- Carries the magnets and the tyre of a hub motor wheel, and closes the magnetic circuit behind the magnets. 10,000 a year. Datum: z = 0 at mid-width.
- Magnets: 20, edge to edge, 37 mm long, 11.4 mm wide, 2.5 mm thick, curved outside to radius 38.97. Their inner faces must form a 73 mm bore.
- Covers, one each side: they seat at z = ±22.5 with a 76.97 mm spigot reaching in to ±18.9. A 1 mm O-ring at ±20.6, in a 75.5 mm groove, seals on this part and should be squeezed by a quarter.
- Each cover has six M3 screws on an 83 mm circle, reaching 6.5 mm in.
- Tyre: bonded outside, 114.3 mm across; it needs at least 10 mm of rubber.
- Loads: 1,470 N from the floor, 300 N sideways, 12 N m.

The part must conduct flux, so it is steel, and S235 tube wastes far less than bar. Magnets sit in a 78 mm recess, 37.2 mm long, between two 77 mm lands. The 0.5 mm shoulders locate them endwise, and the lands centre the covers and seal the O-rings. Recess and lands are turned in one chucking, so magnets and bearings share a centre. The mouths are chamfered to lead the O-rings in.

Flux alone would allow a thinner wall. The M3 threads settle it: with 92 mm outside, 1 mm of steel remains between thread and recess, and 2.2 mm between thread and the nearest outside groove. That leaves 11.1 mm for rubber.

Threads are 8 mm deep for a 6.5 mm reach. Three grooves outside, 4 mm wide and 0.8 mm deep, key the rubber against side force, so the bond does not carry it alone.

The model, in OpenSCAD:

```openscad
// Rotor ring.

$fn = 96;
eps = 0.01;

RING_OD = 92;
RING_ID = 77;
RING_L = 45;
RING_LEAD = 0.7;
// a recess between the spigots' two lands, whose shoulders locate the magnets
MAGNET_BORE = 78;
MAGNET_PLAY = 0.1;
// key the rubber to the rim
BOND_GROOVES = [-13, 0, 13];
BOND_W = 4;
BOND_DEPTH = 0.8;
RING_THREAD = 8;
RING_TAP_DRILL = 2.5;
RING_DRILLED = 11;
RING_END = RING_L / 2;
SCREWS = 6;
SCREW_CIRCLE = 83;
SCREW_D = 3;
LAMINATIONS = 74;
SHEET_T = 0.5;
STACK_L = LAMINATIONS * SHEET_T;
STACK_END = STACK_L / 2;
RECESS_END = STACK_END + MAGNET_PLAY;

// A blind hole with its drill point, from z = 0 downward.
module drill_hole(d, depth, angle = 118)
    rotate_extrude()
        polygon([
            [0, eps],
            [d / 2, eps],
            [d / 2, -depth],
            [0, -depth - d / 2 / tan(angle / 2)]
        ]);

module tapped_hole(d, thread, drill, drilled) {
    drill_hole(drill, drilled);
    translate([0, 0, -thread])
        cylinder(d = d, h = thread + eps);
}

// The ring's outside from -z to +z, with the grooves that the rubber keys into.
function rim_points() =
    let (r = RING_OD / 2, floor_r = r - BOND_DEPTH)
    [
        [r, -RING_END],
        for (z = BOND_GROOVES) each [
            [r, z - BOND_W / 2],
            [floor_r, z - BOND_W / 2],
            [floor_r, z + BOND_W / 2],
            [r, z + BOND_W / 2]
        ],
        [r, RING_END]
    ];

bore = RING_ID / 2;
mouth = [[bore + RING_LEAD * 0.6, RING_END], [bore, RING_END - RING_LEAD]];  // leads the O-ring in
inside = concat(mouth, [[bore, RECESS_END], [MAGNET_BORE / 2, RECESS_END]]);

module ring()
    difference() {
        rotate_extrude($fn = 360)
            polygon(concat(
                rim_points(),
                inside,
                [for (i = [len(inside) - 1 : -1 : 0]) [inside[i][0], -inside[i][1]]]
            ));
        for (flip = [0, 180], i = [0 : SCREWS - 1])
            rotate([flip, 0, 0])
                rotate([0, 0, i * 360 / SCREWS])
                    translate([SCREW_CIRCLE / 2, 0, RING_END])
                        tapped_hole(SCREW_D, RING_THREAD, RING_TAP_DRILL, RING_DRILLED);
    }

ring();
```
